- Holds a wearable machine's pelvis frame against the wearer's waist. The machine's legs carry the weight.
- Datum: the middle of the back, on the frame's flat front face; heights from the line of its screws.
- The frame has two M5 threads, 40 mm to each side of the middle. Its top edge is 9 mm above them.
- Hip bearings stand at each side, with flats 147 mm from the middle.
- The waist, over coveralls, is up to 280 mm wide. With a 10 mm pad at the back it is up to 240 mm deep.
- In front, a hook-and-loop strap 50 mm high and 140 mm long is sewn to one end and closes onto the other. A groin flap is fastened there too.
- It should keep its shape when open, so that gloved hands find the ends.
- Rain, sweat, washing.
- 20 a year.

The belt has to bend round a waist, hold stitches and yet stand open by itself. Webbing is too limp for that, even when it is shaped warm. I cut it from 3 mm polypropylene sheet, heat it until it is soft and bend it over a form, which needs no buckles or stiffeners. Stitches go through punched holes, and loop tape is sewn on where the strap closes.

It is flat for 56 mm each side of the middle, where it lies on the frame. Then it turns forward on an inner radius of 87 mm. This gives 286 mm of room across and puts the outer face at 146 mm, 1 mm inside the hip flats. Wider front curves, of 137 mm radius, bring the ends to about 30 mm from the middle. The inside is then about 244 mm deep, and the 140 mm strap bridges the 60 mm opening with overlap to adjust.

The belt is 54 mm high, so the 50 mm strap fits within it. Most of that lies below the screws. Two 5.5 mm holes take the M5 screws.

CAD program (CadQuery, mm):

```python
"""Waist belt. x runs across the back and y toward the wearer; z = 0 lies 138 mm below the line of the screws."""

import math
import cadquery as cq

CLEAR = {3: 3.4, 4: 4.5, 5: 5.5, 6: 6.6, 8: 9}
PELVIS_Z = 113                                          # underside of the pelvis, above the hip's flexion axis
PELVIS_T = 16
BRIDGE_Z = PELVIS_Z + PELVIS_T
BRIDGE_T = 18
BRIDGE_SIDE_SCREWS = (-40, 40)
BELT_T, BELT_Z = 3, (94, 148)
BELT_PATH = [56, (87, 90), 22, (137, 80)]               # from the middle of the back: flats, and bends as (inner radius, angle)


def on_arc(centre, r, angle):
    """The point at this angle on a circle."""
    a = math.radians(angle)
    return centre[0] + r * math.cos(a), centre[1] + r * math.sin(a)


BELT_SCREW_Z = BRIDGE_Z + BRIDGE_T / 2

back, (hip_r, hip_angle), side, (front_r, front_angle) = BELT_PATH
hip = (back, hip_r + BELT_T)                            # centres of the bends
front = (back + hip_r - front_r, hip[1] + side)

half = (
    cq.Workplane("XY", origin=(0, 0, BELT_Z[0]))
    .lineTo(back, 0)
    .threePointArc(on_arc(hip, hip_r + BELT_T, -hip_angle / 2), on_arc(hip, hip_r + BELT_T, 0))
    .lineTo(*on_arc(front, front_r + BELT_T, 0))
    .threePointArc(on_arc(front, front_r + BELT_T, front_angle / 2), on_arc(front, front_r + BELT_T, front_angle))
    .lineTo(*on_arc(front, front_r, front_angle))
    .threePointArc(on_arc(front, front_r, front_angle / 2), on_arc(front, front_r, 0))
    .lineTo(*on_arc(hip, hip_r, 0))
    .threePointArc(on_arc(hip, hip_r, -hip_angle / 2), (back, BELT_T))
    .lineTo(0, BELT_T)
    .close()
    .extrude(BELT_Z[1] - BELT_Z[0])
)
belt = half.mirror("YZ", union=True)

# only through the back: the belt's front ends lie behind the same x
screws = (
    cq.Workplane("XZ")
    .pushPoints([(x, BELT_SCREW_Z) for x in BRIDGE_SIDE_SCREWS])
    .circle(CLEAR[5] / 2)
    .extrude(-BELT_T)
)

result = belt.cut(screws)
```
